This part is the body of a small two-legged robot. Both legs hang from it, and it carries the controller board and battery.

Datum: centre of the underside; x across the robot, z up.

- Legs: two flat bracket webs, 20 mm wide front to back, bolt underneath at x = ±35 mm, each with four M3 on a 10 mm square.
- Controller board: upright in front, three M3 at (x, z) = (−20, 40), (20, 40) and (25, 12) mm. Its screws reach 6 mm back from the face it is mounted on.
- Battery: 60 x 35 x 17 mm, put in and tied by the user.
- Spare M3 squares of 10 mm for sensors, 35 mm apart.
- Load: 1.62 N m from each leg about x; battery and controller 0.1 kg.
- Indoors, handled by children.
- 1,000 a year. The shop's folding punches cannot reach into deep, narrow folds.

Legs below, a board in front and a battery between them suggest an open channel. I make it from 2 mm aluminium 5052-H32, laser-cut. The 45 mm walls stand only 25 mm apart, too deep for the shop's punch, so they are formed over a mandrel. The laser leaves every cut edge square, with no break at all, and such an edge can cut a child's fingers. The drawing therefore calls for all edges, those of the holes too, to be deburred and broken by 0.3 mm on both faces while the blank is still flat and a brush reaches them all. This is a note on the drawing; the model keeps the square outline that the laser follows.

The width follows from two needs. The board's screws take 4 mm of the 25 mm, leaving 21 mm for the 17 mm battery. And each leg's 20 mm web ends 2.5 mm from the inside of either wall, so the walls stiffen the floor where the leg twists it. That twist pulls each screw with at most 1,620 / (2 x 10) = 81 N.

At 90 mm long, the channel covers the outer screw squares. Both walls have the same holes, so the rear one is free for sensors and battery ties. The 5 mm top corners are centred on the outermost screw holes and leave 3.4 mm of metal round them.

The model, in FreeCAD:

```python
"""Pelvis channel."""

import FreeCAD as App
import Part
from FreeCAD import Vector

LEFT, RIGHT = 1, -1
SHEET = 2
BEND_R = 2  # least inside radius of 5052-H32
M3_HOLE = 3.2
LARGE_EYE = 8
WEB_SQUARE = 10  # four M3, which match after a quarter turn
LEG_X = 35
CHANNEL_L, CHANNEL_W, CHANNEL_H, CHANNEL_CORNER = 90, 29, 45, 5
WALL_EYE_Z = 35
WALL_SPARE_X = 13.5
BOARD_HOLE_X, BOARD_OUTER_X = 20, 25
BOARD_TOP_Z, BOARD_LOW_Z = 40, 12
PITCH = 2.54


def square(side, x=0, y=0):
    return [(x + i * side / 2, y + j * side / 2) for i, j in ((-1, -1), (1, -1), (1, 1), (-1, 1))]


def pins(columns, rows, x=0, y=0, pitch=PITCH):
    return [(x + (i - (columns - 1) / 2) * pitch, y + (j - (rows - 1) / 2) * pitch) for i in range(columns) for j in range(rows)]


CHANNEL_FLOOR_HOLES = {
    LARGE_EYE: pins(3, 1, pitch=LEG_X),
    M3_HOLE: [at for x, _ in pins(3, 1, pitch=LEG_X) for at in square(WEB_SQUARE, x)],
}
CHANNEL_WALL_HOLES = {
    LARGE_EYE: pins(3, 1, 0, WALL_EYE_Z, LEG_X),
    M3_HOLE: [at for x, z in pins(3, 1, 0, WALL_EYE_Z, LEG_X) for at in square(WEB_SQUARE, x, z)]
    + [(side * x, z) for side in (RIGHT, LEFT)
       for x, z in ((WALL_SPARE_X, WALL_EYE_Z), (BOARD_HOLE_X, BOARD_TOP_Z), (BOARD_HOLE_X, BOARD_LOW_Z), (BOARD_OUTER_X, BOARD_LOW_Z))],
}


def holes(pattern, depth):
    return Part.makeCompound([
        Part.makeCylinder(diameter / 2, depth, Vector(x, y, 0))
        for diameter, centres in pattern.items() for x, y in centres
    ])


def u_block(span, height, bottom, radius):
    """A block as long as the channel, its two long bottom edges rounded."""
    block = Part.makeBox(CHANNEL_L, span, height, Vector(-CHANNEL_L / 2, -span / 2, bottom))
    edges = [e for e in block.Edges
             if abs(e.CenterOfMass.z - bottom) < 0.01 and abs(e.CenterOfMass.x) < 0.01]
    return block.makeFillet(radius, edges)


# Drawing note: deburr all edges, holes too, and break them by 0.3 on both faces of the flat blank
channel = u_block(CHANNEL_W, CHANNEL_H, 0, BEND_R + SHEET)
top_corners = [e for e in channel.Edges
               if abs(e.CenterOfMass.z - CHANNEL_H) < 0.01 and abs(e.CenterOfMass.y) < 0.01]
channel = channel.makeFillet(CHANNEL_CORNER, top_corners)
channel = channel.cut(u_block(CHANNEL_W - 2 * SHEET, CHANNEL_H, SHEET, BEND_R))

wall_holes = holes(CHANNEL_WALL_HOLES, CHANNEL_W)
wall_holes.rotate(Vector(0, 0, 0), Vector(1, 0, 0), 90)
wall_holes.translate(Vector(0, CHANNEL_W / 2, 0))
channel = channel.cut(wall_holes)
channel = channel.cut(holes(CHANNEL_FLOOR_HOLES, SHEET))

result = channel
Part.show(result)
```
